This is the fixed body of a microscope's vertical lift, which moves a 5.5 kg head through 52 mm with up to 200 N from its lead screw; 40 a year, indoors. From the middle of its lower end on the back face (x right, y up, z forward), two 150 mm roller rails, 8.7 mm wide, stand on z 17.5 between x 23.8 and 32.5 each side, each on six M2.5 screws at x ±28.5, 25 mm apart from y 13.75, and one must be pushed sideways for preload; the screw runs at x 0, z 9, with a 20 x 14 mm bearing block from y 75.5, a 16 mm motor ending at y 147.5 on a 5 mm bracket from y 100.5, and a 20 mm wide nut carrier below with a 12.5 mm nut under it. Block and bracket are tapped M2.5 at x ±7.5, the block at y 80.5 and the bracket at y 103, for countersunk screws from behind. A limit board lies across the motor on z 17.2, with M2 screws at x ±13, y 137. A saddle behind offers M4 screws at x ±17, y 24 and 103, and 3 mm pins at (-27, 33) and (27, 96); a 9-pole D connector faces right at y 126, z 8, the lower stop must be settable by 2 mm each way, and the head's yoke passes at z 30.

Both rail seats and the trough between them decide how straight the head rises, so they are cut in one set-up from a 69 x 152.5 x 26 mm block of 6061-T6.

The trough is 21 mm wide and leaves a 2 mm floor, which puts the screw at z 9. The motor reaches down to z 1, so a groove under it thins the floor there to 0.8 mm. Solid metal beside it carries the rails and takes the M4 threads and pin holes from behind. Lips about 2 mm thick stand outside the rails and end at z 26, clear of the yoke. Six M2 screws in the right lip push that rail for preload.

At the lower end a 9.5 mm wall holds an M3 stop screw at x 8.9. There it misses the nut and meets the carrier near its side edge. A 13.2 mm wide pocket lets the nut pass down beside it. The connector's window is cut from the right, and the body is anodised.

CAD program (CadQuery, mm):

```python
"""Lift body."""

import cadquery as cq

PITCH = {2: 0.4, 2.5: 0.45, 3: 0.5, 4: 0.7, 5: 0.8, 6: 1}
CLEARANCE = {2: 2.4, 2.5: 2.9, 3: 3.4, 4: 4.5, 5: 5.5, 6: 6.6}
SUNK_HEAD = 2.24
PIN_SLIP = 3.03
PIN_L = 12
BLOCK_T = 10
BLOCK_FOOT = 7.5
BRACKET_AT = 25
BRACKET_T = 5
MOTOR_L = 42
TROUGH_W = 21
WAY_H = 7
WAY_SCREW = 5
WAY_SLACK = 0.1  # behind the rail that the preload screws push
BOARD_HOLE = 13
DSUB_SCREW, DSUB_WINDOW = 12.5, (20, 11, 3.2)  # D-subminiature shell E
SLIDE_W, SLIDE_L, SLIDE_LIP, SLIDE_FRONT, SLIDE_FLOOR = 69, 152.5, 26, 30, 2
SLIDE_WAY_X = 23.5
SLIDE_SEAT = 17.5
SLIDE_RELIEF = 17.2
OUTER_RAIL_W = 9
LIFT_PINS = [(-27, 33), (27, 96)]
SLIDE_RAIL_HOLES = (-62.5, -37.5, -12.5, 12.5, 37.5, 62.5)
SLIDE_DRIVE_Y = 75.5
SLIDE_PLUG = (126, 8)
SLIDE_WALL = (SLIDE_W - TROUGH_W) / 2
LIFT_BOARD_Y = 137
STOP_SCREW, STOP_WALL, STOP_NOSE = (8.9, 13.5, 20), 9.5, (13.2, 1.5)  # the lift's lower stop is set 2 either way, to the coverslip of each instrument
LIFT_UNDER = 363.5
LIFT_SCREWS = (17, 39.5)
CENTRING_Z = 427


def block(xs, ys, zs):
    size = (xs[1] - xs[0], ys[1] - ys[0], zs[1] - zs[0])
    return cq.Workplane("XY", origin=(xs[0], ys[0], zs[0])).box(*size, centered=False)


def pocket(place, width, length, radius, depth):
    """A rectangle with round corners, sunk from a place."""
    outline = cq.Sketch().rect(width, length).vertices().fillet(radius)
    return place.placeSketch(outline).extrude(-depth)


def drill(places, d, depth):
    return places.circle(d / 2).extrude(-depth)


def tap(places, m, depth):
    """A blind thread, drilled two pitches deeper."""
    pitch = PITCH[m]
    return drill(places, m, depth).union(drill(places, m - pitch, depth + 2 * pitch))


def ream(places, d, depth):
    """A blind hole for a dowel, drilled 1 deeper."""
    return drill(places, d, depth).union(drill(places, round(d - 0.2, 1), depth + 1))


MOTOR_AT = BRACKET_AT + BRACKET_T
SLIDE_RAIL_YS, SLIDE_SHOULDER = [SLIDE_L / 2 + y for y in SLIDE_RAIL_HOLES], SLIDE_WAY_X + OUTER_RAIL_W

# The slide with its rail seats and the relief between them
body = (
    block((-SLIDE_W / 2, SLIDE_W / 2), (0, SLIDE_L), (0, SLIDE_LIP))
    .cut(block((-SLIDE_SHOULDER, SLIDE_SHOULDER + WAY_SLACK), (0, SLIDE_L), (SLIDE_SEAT, SLIDE_FRONT)))
    .cut(block((-SLIDE_WAY_X, SLIDE_WAY_X), (0, SLIDE_L), (SLIDE_RELIEF, SLIDE_FRONT)))
)

# In the lip behind one fixed rail
preload_holes = cq.Workplane("YZ", origin=(SLIDE_W / 2, 0, 0)).pushPoints(
    [(y, SLIDE_SEAT + WAY_H / 2) for y in SLIDE_RAIL_YS]
)
body = body.cut(drill(preload_holes, 2, SLIDE_W / 2 - SLIDE_SHOULDER))

# The trough, with the motor's seat in its floor
trough = cq.Workplane("XY", origin=(0, (STOP_WALL + SLIDE_L - 2) / 2, SLIDE_RELIEF))
body = body.cut(pocket(trough, TROUGH_W, SLIDE_L - 2 - STOP_WALL, 3.2, SLIDE_RELIEF - SLIDE_FLOOR))
motor = cq.Workplane("XY", origin=(0, SLIDE_DRIVE_Y + MOTOR_AT + MOTOR_L / 2, SLIDE_FLOOR))
body = body.cut(pocket(motor, 10, MOTOR_L + 3, 3.2, 1.2))

# The screws that come up through the floor into the bearing block and the motor bracket
drive_feet = [
    (SLIDE_DRIVE_Y + y, x)
    for x in (-BLOCK_FOOT, BLOCK_FOOT)
    for y in (BLOCK_T / 2, BRACKET_AT + BRACKET_T / 2)
]
body = (
    body.copyWorkplane(cq.Workplane("YX"))
    .pushPoints(drive_feet)
    .cskHole(CLEARANCE[2.5], SUNK_HEAD * 2.5, 90, depth=SLIDE_FLOOR)
)

# Rail screws
rail_holes = cq.Workplane("XY", origin=(0, 0, SLIDE_SEAT)).pushPoints(
    [(x, y) for x in (-SLIDE_WAY_X - WAY_SCREW, SLIDE_WAY_X + WAY_SCREW) for y in SLIDE_RAIL_YS]
)
body = body.cut(tap(rail_holes, 2.5, 5.2))

# The plug's window and screws
plug = cq.Workplane("YZ", origin=(SLIDE_W / 2, *SLIDE_PLUG))
body = body.cut(pocket(plug, *DSUB_WINDOW, SLIDE_WALL))
body = body.cut(tap(plug.pushPoints([(-DSUB_SCREW, 0), (DSUB_SCREW, 0)]), 3, 5.5))

# The lower stop
nose = cq.Workplane("XY", origin=(0, STOP_NOSE[1] + STOP_WALL, SLIDE_RELIEF))
body = body.cut(pocket(nose, STOP_NOSE[0], 2 * STOP_WALL, 3.2, SLIDE_RELIEF - SLIDE_FLOOR))
stop_hole = cq.Workplane("XZ").pushPoints([STOP_SCREW[:2]])
body = body.cut(drill(stop_hole, 3, STOP_WALL + 3.2))

# The board's screws
board_holes = cq.Workplane("XY", origin=(0, LIFT_BOARD_Y, SLIDE_RELIEF)).pushPoints(
    [(-BOARD_HOLE, 0), (BOARD_HOLE, 0)]
)
body = body.cut(tap(board_holes, 2, 4))

# Pins and screws in the underside, where the workplane's x runs along the slide
lift_pins = cq.Workplane("YX").pushPoints([(y, x) for x, y in LIFT_PINS])
body = body.cut(ream(lift_pins, PIN_SLIP, PIN_L / 2 + 1))
lift_holes = cq.Workplane("YX", origin=(0, CENTRING_Z - LIFT_UNDER, 0)).pushPoints(
    [(y, x) for x in (-LIFT_SCREWS[0], LIFT_SCREWS[0]) for y in (-LIFT_SCREWS[1], LIFT_SCREWS[1])]
)
body = body.cut(tap(lift_holes, 4, 10))

# The blind hole in the left side
body = body.cut(drill(cq.Workplane("ZY", origin=(-SLIDE_W / 2, 123.5, 7)), 3.4, 4))

result = body
```
